This plate closes the connection box of a painting robot's foot and carries everything that plugs in. Datum: the centre of the box's window, x to the right and y up, seen from outside.

- The window is 168 × 100 mm. Six M6 threads lie round it at (±93, ±59) and (0, ±59), under a flat gasket.
- Two sockets, 43 mm wide, need cut-outs of 86 × 35 and 66 × 35 mm and M4 screws at 103 × 32 and 83 × 32 mm. Each has a lever on one long side, reaching 27 mm from the socket's centre.
- Two air unions and a relief valve (M16x1.5, hexagons 19 mm across flats) go outside.
- Two pressure switches (M10x1, 22 mm bodies) stand inside.
- A battery shelf, 60 mm wide, hangs inside on two M4 screws 28 mm apart.

The box holds solvent vapour out with air, 1 bar at most. Places on the plate are yours. We need 200 a year.

The plate must not leak, so the socket and shelf screws go into blind holes. An M4 thread 6.2 mm deep needs a hole of about 8.5 mm with its point, which sets the thickness at 10 mm. At 1 bar the window's area gives 0.1 × 168 × 100 = 1.7 kN, or 280 N on each M6 screw.

S235 is laser cut to 204 × 136 mm with both cut-outs, then drilled and tapped in a jig and painted.

The sockets sit one above the other, 54 mm apart, with their levers facing away from each other, so that both swing free. Unions and switches share the left side in a chequered pattern. Hexagons on the same face are then at least 29 mm apart between centres, so they clear each other. The shelf's threads are at y = -30, below the switches, so the board stays clear of them.

The part in CadQuery (millimetres):

```python
"""Connector plate."""

import math
import cadquery as cq

PITCH = {4: 0.7}
TAP_DRILL = {4: 3.3}
CLEARANCE = {6: 6.6}
DRILL_POINT = 140
PLUG_THREAD = 10
CONNECTOR_PLATE, CONNECTOR_SHEET = (204, 136), 10  # thick enough for blind threads
POWER_SOCKET, SIGNAL_SOCKET = (103, (34, 27)), (83, (44, -27))  # screw pitch, place on the plate
SOCKET_SCREWS = 32
AIR_PORTS = [(-69, 33), (-48, 5)]
SWITCH_PORTS = [(-47, 33), (-69, 5)]
RELIEF_PORT = (-22, -9)
SHELF_AT = (-45, -46)
SHELF_HOLES = [(-14, 16), (14, 16)]


def grid(dx, dy, x=0, y=0):
    return [(x + i * dx / 2, y + j * dy / 2) for i in (-1, 1) for j in (-1, 1)]


def tapped(plane, points, size, thread):
    """Cutters for blind tapped holes, drilled into a plane whose normal points out of the metal."""
    r, mouth = TAP_DRILL[size] / 2, size / 2
    depth = thread + 2.5 * PITCH[size]
    point = r / math.tan(math.radians(DRILL_POINT / 2))
    side = [(0, 0.5), (mouth, 0.5), (mouth, -thread), (r, -thread), (r, -depth), (0, -depth - point)]
    tool = cq.Workplane("XZ").polyline(side).close().revolve(360, (0, 0), (0, 1)).val()
    return cq.Workplane(plane).pushPoints(points).eachpoint(lambda place: tool.moved(place), useLocalCoordinates=True)


CONNECTOR_SCREWS = [*grid(186, 118), (0, -59), (0, 59)]
SOCKET_POINTS = [point for pitch, at in (POWER_SOCKET, SIGNAL_SOCKET) for point in grid(pitch, SOCKET_SCREWS, *at)]
PANEL_OUTSIDE = cq.Plane(origin=(0, 0, CONNECTOR_SHEET), xDir=(1, 0, 0), normal=(0, 0, 1))
PANEL_INSIDE = cq.Plane(origin=(0, 0, 0), xDir=(1, 0, 0), normal=(0, 0, -1))
SHELF_POINTS = [(SHELF_AT[0] + x, SHELF_AT[1] + z) for x, z in SHELF_HOLES]

part = (
    cq.Workplane("XY")
    .box(*CONNECTOR_PLATE, CONNECTOR_SHEET, centered=(True, True, False))
    .edges("|Z")
    .fillet(6)
)

for pitch, at in (POWER_SOCKET, SIGNAL_SOCKET):  # panel cut-outs for 16B and 10B housings
    cutout = (
        cq.Workplane("XY")
        .box(pitch - 17, 35, CONNECTOR_SHEET, centered=(True, True, False))
        .edges("|Z")
        .fillet(3)
        .translate((*at, 0))
    )
    part = part.cut(cutout)

part = (
    part.faces(">Z").workplane(origin=(0, 0, CONNECTOR_SHEET))
    .pushPoints(CONNECTOR_SCREWS).hole(CLEARANCE[6])
    .faces(">Z").workplane(origin=(0, 0, CONNECTOR_SHEET))
    .pushPoints([*AIR_PORTS, RELIEF_PORT]).hole(16)
    .faces(">Z").workplane(origin=(0, 0, CONNECTOR_SHEET))
    .pushPoints(SWITCH_PORTS).hole(PLUG_THREAD)  # the switches' reference to the outside air
)

part = part.cut(tapped(PANEL_OUTSIDE, SOCKET_POINTS, 4, 5.5))
part = part.cut(tapped(PANEL_INSIDE, [(x, -y) for x, y in SHELF_POINTS], 4, 6.2))

result = part
```
